This side plate of an excavator grab's head ties the pins to the fixed jaw; 120 are needed a year. From the jaw pivot at (0, 0), x forward and z up in mm, it holds 96 mm boss bodies there and at (-348, -156), (-332, -563) and (-91, -720), 36 mm oil ports at (-190, -246) and (-229, -330), an 80 mm tube at (37, -171) with an 8 mm filler bar beside it, and 40 mm bars at (173, -522) and (363, -670). In front it backs a rolled skin, R452 about (571, -195), then R547 about (656, -142), and stops at a 10 mm cross wall that meets the skin at (477, -659). Back skins with an outer radius of 530 mm about (525, -246) meet its sides. Prying pulls the pivot straight up with 355 kN, half of it on this plate and half on the head's other side plate. It works outdoors.

The plate is both the head's side and the jaw's main web, so no seam crosses the path from pins to jaw. It is laser-cut from 20 mm S355, which needs no tooling at 120 a year.

A level section just under the pivot's boss is 231 mm wide. At this plate's half of the load, 177.5 kN, it carries 38 MPa directly, in tension, and about 53 MPa in bending, since the load runs 53 mm off its middle: 91 MPa together, at the front edge.

Holes for turned bosses and ports have 0.3 mm of play. Those for tube and bar have 1.5 mm, because these are used as rolled. A 20 mm notch beside the tube lets the filler bar through. Where the jaw runs out past the head, the back edge has a radius of 540 mm and stands 10 mm proud of the back skins, so that they can be welded to it from outside.

The part in build123d (millimetres):

```python
"""Far head plate, drawn flat: the brief's z is y here, counted from the floor, so the pivot lies at (0, 786). The thickness is centred on z = 0."""

from collections import namedtuple
from math import asin, atan2, cos, degrees, dist, radians, sin, sqrt
from build123d import *

PIVOT = (0, 786)
BASE_PIN = (-91, 66)
UPPER_MOUNT = (-348, 630)
MOUNT_CENTRES, MOUNT_LEAN = 407, 2.3  # Caterpillar 315 pick-up: 65 pins at 407 centres, 221 between the bosses
FIT_UP = 0.1  # root gap of curved seams
HOLE_PLAY, STOCK_PLAY = 0.3, 1.5  # in cut holes and slits: for turned pilots, and for tube, bar and plate as they are rolled
HEAD_T = 20
HEAD_EDGE = [(234, 736, -172), (*PIVOT, 65), (-300, 1017, -310), (-355, 626, 84), (-790, 403, -402), (-349, 208, 75),
             (*BASE_PIN, BASE_PIN[1]), (215, 127, 0)]
PILOT_D = 96
GREASE_POINT = (-232, 104)
NIPPLE_D = 10
PORTS = [(-190, 540), (-229, 456)]
PORT_PILOT_D = 36
TUBE_D = 80
MOUSE_HOLE = 20
TIE_D = 40
SKIN_T = 12
BACK_T = 10
CHEEK_R, FACE_R, BACK_R, BACK_INSET = 54, 59, 540, 10
SLOT_PLATE_BACK = 1.6
TIP_T = 20
NOSE, TIP_SEAT = (72, 76), 112  # along the tip and under its face
FIXED_TUBE = (37, 615)
Jaw = namedtuple("Jaw", "hand tube face back tip tip_way tines slot web ties")
FIXED = Jaw(hand=1, tube=FIXED_TUBE, face=[(571, 591, 440), (656, 644, 535)], back=(525, BACK_R, BACK_R),
            tip=(660, 108), tip_way=6.6, tines=(-240, 0, 240), slot=(252.5, 262.4), web=(234, 240), ties=[(173, 264), (363, 116)])


def toward(angle):
    return Vector(cos(radians(angle)), sin(radians(angle)))


def bearing(start, end):
    return degrees(atan2(end[1] - start[1], end[0] - start[0]))


def corner(point):
    return (point.X, point.Y, 0)


def straights(chain):
    """The tangents that join a chain's arcs, each as (start, end, direction in degrees)."""
    found = []
    for first, second in zip(chain, chain[1:]):
        way = bearing(first, second) - degrees(asin((second[2] - first[2]) / dist(first[:2], second[:2])))
        left = toward(way + 90)
        found.append((Vector(first[:2]) - left * first[2], Vector(second[:2]) - left * second[2], way))
    return found


def beside(chain, left):
    """The parallel of an open chain, so far to its left, with a corner at each end."""
    moved = [(x, z, radius - left) for x, z, radius in chain]
    runs = straights(moved)
    return [corner(runs[0][0]), *moved[1:-1], corner(runs[-1][1])]


def backward(chain):
    return [(x, z, -radius) for x, z, radius in reversed(chain)]


def outline(chain):
    """The face inside a closed chain."""
    runs = straights(chain + chain[:1])
    with BuildSketch() as sketch:
        with BuildLine():
            for (start, end, way), following in zip(runs, runs[1:] + runs[:1]):
                Line(start, end)
                if (following[0] - end).length > 0.001:
                    TangentArc(end, following[0], tangent=toward(way))
        make_face()
    face = sketch.face()
    return face if face.normal_at().Z > 0 else -face


def band(chain, near, far):
    """The face between two parallels of an open chain."""
    return outline(beside(chain, near) + backward(beside(chain, far)))


def to_circle(point, way, centre, radius):
    """The distance from a point inside a circle to its rim, in a given direction."""
    offset = point - Vector(centre[:2])
    along = offset.dot(toward(way))
    return sqrt(along**2 + radius**2 - offset.length**2) - along


def past(place):
    """All that lies ahead of a place."""
    with BuildSketch() as sketch:
        with Locations(place):
            Rectangle(2 * BACK_R, 2 * BACK_R, align=AHEAD)
    return sketch.face()


def under_tip(jaw, along, depth):
    return Vector(jaw.tip) + toward(jaw.tip_way) * along - toward(jaw.tip_way + 90) * jaw.hand * depth


def face_line(jaw):
    return [(*jaw.tube, -jaw.hand * FACE_R), *jaw.face, (*jaw.tip, 0)]


def back_line(jaw):
    return [(*jaw.tube, jaw.hand * CHEEK_R), jaw.back, corner(under_tip(jaw, *NOSE))]


def on_face(jaw, along):
    """A place on the first straight of the gripping face."""
    start, _, way = straights(face_line(jaw))[0]
    return Location(start + toward(way) * along, way)


def under_face(jaw):
    return beside(face_line(jaw), -jaw.hand * (SKIN_T + FIT_UP))


def tine_side(jaw):
    """The outline that cheeks and webs share."""
    nose = [corner(under_tip(jaw, TIP_SEAT, TIP_T)), corner(under_tip(jaw, 0, TIP_T))]
    return outline(beside(back_line(jaw), 0) + nose + backward(under_face(jaw)))


def slot_plate_foot(jaw):
    """Where the slot plates meet the inner skin, their direction, and their height to the back skin."""
    arc, way = jaw.face[-1], jaw.slot[0] - jaw.hand * SLOT_PLATE_BACK
    foot = Vector(arc[:2]) + toward(way) * (abs(arc[2]) + SKIN_T + FIT_UP)
    faces = [foot + toward(way + 90) * side * BACK_T / 2 for side in (-1, 1)]
    return foot, way, min(to_circle(face, way, jaw.back, BACK_R - BACK_INSET - BACK_T) for face in faces) - FIT_UP


LOWER_MOUNT = tuple(Vector(UPPER_MOUNT) + toward(MOUNT_LEAN - 90) * MOUNT_CENTRES)[:2]
HEAD_PINS = [UPPER_MOUNT, LOWER_MOUNT, PIVOT, BASE_PIN]
HEAD_LINE = [beside(face_line(FIXED), 0)[0], *HEAD_EDGE]
AHEAD = (Align.MIN, Align.CENTER)


def stock_holes(jaw, diameter, *places):
    """Wide enough for tube or bar as it is rolled. A jaw is tacked face down, so these lie against that side of their holes."""
    up = toward(straights(face_line(jaw))[0][2] - 90 * jaw.hand)
    with BuildSketch() as holes:
        with Locations(*places), Locations(up * (STOCK_PLAY / 2 - FIT_UP)):
            Circle((diameter + STOCK_PLAY) / 2)
    return holes.sketch


def through_holes(jaw):
    return stock_holes(jaw, TUBE_D, jaw.tube) + stock_holes(jaw, TIE_D, *jaw.ties)


ports = True

foot, way, _ = slot_plate_foot(FIXED)
with BuildPart() as plate:
    with BuildSketch():
        add(outline(HEAD_LINE))
        add(band(face_line(FIXED), -SKIN_T - FIT_UP, FACE_R), mode=Mode.SUBTRACT)
        add(tine_side(FIXED) - past(Location(foot, way + 90) * Pos(-BACK_T / 2, 0)))
        with Locations(on_face(FIXED, 0)):
            Rectangle(MOUSE_HOLE, FACE_R, align=(Align.MIN, Align.MAX), mode=Mode.SUBTRACT)
        add(through_holes(FIXED), mode=Mode.SUBTRACT)
        with Locations(*HEAD_PINS):
            Circle((PILOT_D + HOLE_PLAY) / 2, mode=Mode.SUBTRACT)
        with Locations(*(PORTS if ports else [GREASE_POINT])):
            Circle((PORT_PILOT_D + HOLE_PLAY if ports else NIPPLE_D) / 2, mode=Mode.SUBTRACT)
    extrude(amount=HEAD_T / 2, both=True)

result = plate.part
```
